The nose of a quadcopter needs a part that takes the battery strap and holds the pilot's camera. Origin at the middle of the rotors, y to the tail, z 0 on the lower plate's top.

- Lower plate: 42 mm wide, narrowing from y -110 to 37 mm at its end, y -119. Two M3 screws come up through its 2 mm at (±12, -114.5).
- Upper plate: underside at z 4, top at z 6, front edge at y -33.5. Arms between the plates leave free the space ahead of a line from (0, -12.1) to (12.5, -22), and its mirror image.
- Strap, 20 mm wide, over the top at y -72, pulling down with 9 N; a rubber pad 38 mm wide under it, y -86 to -34.5.
- A guard's tongue, 14 x 1.5 mm, stands up to z 2 at y -110.75 and must be free to rise 2 mm.
- Camera: 19 mm wide, M2 side threads 4 deep, lens 12 across reaching 13.5 ahead of the pivot, board 8 behind, plug at the top rear. Tilt 0 to 40 degrees, set by hand, stopped at both ends.
- Five a year.

The camera sits ahead of the plate, while the strap pulls behind it. One long PETG print on its underside joins the two, with its layers running along the nose.

The body is 6 mm thick, level with the upper plate. A 3.8 mm tongue goes 11.5 mm under that plate and holds the rear end without screws. Two threaded inserts, 4 mm long, take the front screws, and M3 x 6 less 2 mm of plate fills them.

The cheeks are 19 mm apart and 4.5 thick. Screws M2 x 8 squeeze them on the camera, so friction keeps the angle. The pivot is 12.5 mm up. A sill 6.5 mm high meets the underside of the 12 mm lens when level, and a wall 14.4 mm high meets the board at 40 degrees. A notch in that wall frees the plug.

A pocket 4 mm deep gives the guard's tongue its 2 mm of rise. A window ahead of the pad saves material.

CAD program (build123d, mm):

```python
"""Battery carrier. Lies on the nose of the lower plate. A sill under the lens stops the pilot's camera level, the wall behind it at full tilt."""

import math
from build123d import *

MOTOR_X, MOTOR_Y = 100, 79
ARM_ANGLE = math.degrees(math.atan2(MOTOR_Y, MOTOR_X))
PLATE_T, ARM_T = 2, 4
ARM_W = 19
TAPER_Y = -110
BATTERY_H = 28
BATTERY_Y = -72
BATTERY_PAD_T = 1
GUARD_T = 1.5
GUARD_ROOM = 76
GUARD_TONGUE_W, GUARD_SLOT_W, GUARD_RISE = 14, 3, 2  # its tongue stands in a slot of the nose, free to rise as the strap is drawn
GUARD_SLOT_Y = BATTERY_Y - (GUARD_ROOM + GUARD_T) / 2
GRIP_FRONT = -86
GRIP_BOW = 2
STRAP_T = 1
GUARD_Z = 2 * STRAP_T
BATTERY_Z = GUARD_Z + GUARD_T
LOWER_Z = BATTERY_Z + BATTERY_H + BATTERY_PAD_T
ARM_Z = LOWER_Z + PLATE_T
UPPER_Z = ARM_Z + ARM_T
DECK_Z = UPPER_Z + PLATE_T
CARRIER_W, CARRIER_T, CARRIER_REAR = 44, DECK_Z - ARM_Z, -34
TONGUE_Y, TONGUE_PLAY = -22, 0.2  # the tongue lies between the plates and the front arms
CARRIER_WINDOW_W, CARRIER_WINDOW_FRONT = 36, -107.5
CARRIER_BOLTS = [(12, -114.5)]
INSERT_D = 4
INSERT_HOLE_DEPTH = 5
CHEEK_W, CHEEK_FRONT, CHEEK_H, CHEEK_WALL_REAR, CHEEK_WALL_FRONT = 28, -150, 21, -119, -123
PILOT_Y = -135
PILOT_RISE = 12.5
PILOT_TILT_MAX = 40
PILOT_W = 19
PILOT_BACK = 8
PILOT_LENS_D = 12
PILOT_LENS_TIP = 13.5
M2_CLEAR = 2.3
UP = (Align.CENTER, Align.CENTER, Align.MIN)


def both_sides(points):
    return [(side * x, y) for x, y in points for side in (1, -1)]


def mirrored(corners):
    """A whole outline from its half on the +x side."""
    return corners + [(-x, y, r) for x, y, r in reversed(corners) if x]


def rounded(corners):
    """A face through corners (x, y, radius)."""
    with BuildSketch() as face:
        Polygon(*[(x, y) for x, y, _ in corners], align=None)
        for x, y, radius in corners:
            if radius:
                fillet(face.vertices().sort_by_distance((x, y, 0))[0], radius)
    return face.sketch


def arm_edge(x, side):
    """The y at which a rear arm's outer (side -1) or inner (side 1) edge crosses x."""
    return x * math.tan(math.radians(ARM_ANGLE)) + side * ARM_W / 2 / math.cos(math.radians(ARM_ANGLE))


tilt, room = math.radians(PILOT_TILT_MAX), PILOT_W / 2
wall_h = PILOT_RISE + ((CHEEK_WALL_FRONT - PILOT_Y) * math.cos(tilt) - PILOT_BACK) / math.sin(tilt)
with BuildPart() as carrier:
    with BuildSketch():
        add(rounded(mirrored([(CHEEK_W / 2, PILOT_Y, 0), (CARRIER_W / 2, TAPER_Y, 20), (CARRIER_W / 2, CARRIER_REAR, 3)])))
        add(rounded(mirrored([(0, CARRIER_WINDOW_FRONT, 60), (CARRIER_WINDOW_W / 2, CARRIER_WINDOW_FRONT - GRIP_BOW, 2),
                              (CARRIER_WINDOW_W / 2, GRIP_FRONT + GRIP_BOW - 1, 2), (0, GRIP_FRONT - 1, 60)])), mode=Mode.SUBTRACT)
    extrude(amount=CARRIER_T)
    with BuildSketch():  # tongue
        wide, narrow = CARRIER_W / 2 - 3, (-TONGUE_Y - arm_edge(0, 1)) / math.tan(math.radians(ARM_ANGLE)) - 2 * TONGUE_PLAY
        add(rounded(mirrored([(wide, CARRIER_REAR, 0), (wide, TONGUE_Y - (wide - narrow) * math.tan(math.radians(ARM_ANGLE)), 2), (narrow, TONGUE_Y, 2)])))
    extrude(amount=ARM_T - TONGUE_PLAY)
    with BuildSketch(Plane.YZ):  # its lead-in
        Polygon((TONGUE_Y, ARM_T - 1.2), (TONGUE_Y, ARM_T), (TONGUE_Y - 2, ARM_T), align=None)
    extrude(amount=CARRIER_W / 2, both=True, mode=Mode.SUBTRACT)
    with BuildSketch(Plane.YZ):  # cheeks
        add(rounded([(CHEEK_WALL_REAR, 0, 0), (CHEEK_WALL_REAR, wall_h, 0), (CHEEK_WALL_FRONT, wall_h, 0), (PILOT_Y + 4, CHEEK_H, 5), (CHEEK_FRONT, CHEEK_H, 6), (CHEEK_FRONT, 1.5, 0), (CHEEK_FRONT + 1.5, 0, 0)]))
    extrude(amount=CHEEK_W / 2, both=True)
    with BuildSketch(Plane.YZ):  # the camera's room
        Polygon((CHEEK_WALL_FRONT, 0), (CHEEK_WALL_FRONT, CHEEK_H), (CHEEK_FRONT, CHEEK_H), (CHEEK_FRONT, 0), align=None)
        with Locations((PILOT_Y - PILOT_LENS_TIP, 0)):
            Rectangle(3, PILOT_RISE - PILOT_LENS_D / 2, align=Align.MIN, mode=Mode.SUBTRACT)
    extrude(amount=room, both=True, mode=Mode.SUBTRACT)
    with Locations((-1, CHEEK_WALL_FRONT, CARRIER_T + 1)):  # notch for its plug
        Box(room + 1, CHEEK_WALL_REAR - CHEEK_WALL_FRONT, CHEEK_H, align=Align.MIN, mode=Mode.SUBTRACT)
    with BuildSketch(Plane.XZ.offset(-CHEEK_WALL_FRONT)):  # lead-in between the cheeks
        Polygon((room, CHEEK_H - 0.6), (room + 0.6, CHEEK_H), (-room - 0.6, CHEEK_H), (-room, CHEEK_H - 0.6), align=None)
    extrude(amount=CHEEK_WALL_FRONT - CHEEK_FRONT, mode=Mode.SUBTRACT)
    with Locations(*[Plane((side * CHEEK_W / 2, PILOT_Y, PILOT_RISE), z_dir=(side, 0, 0)) for side in (1, -1)]):  # pivots
        Hole(M2_CLEAR / 2, CHEEK_W / 2)
    with Locations((0, GUARD_SLOT_Y)):  # room for the guard's tongue
        Box(GUARD_TONGUE_W + 1, GUARD_SLOT_W, 2 * GUARD_RISE, align=UP, mode=Mode.SUBTRACT)
    with Locations(*both_sides(CARRIER_BOLTS)):
        Cylinder(INSERT_D / 2, INSERT_HOLE_DEPTH, align=UP, mode=Mode.SUBTRACT)
        Cone(INSERT_D / 2 + 0.4, INSERT_D / 2, 0.4, align=UP, mode=Mode.SUBTRACT)

result = carrier.part
```
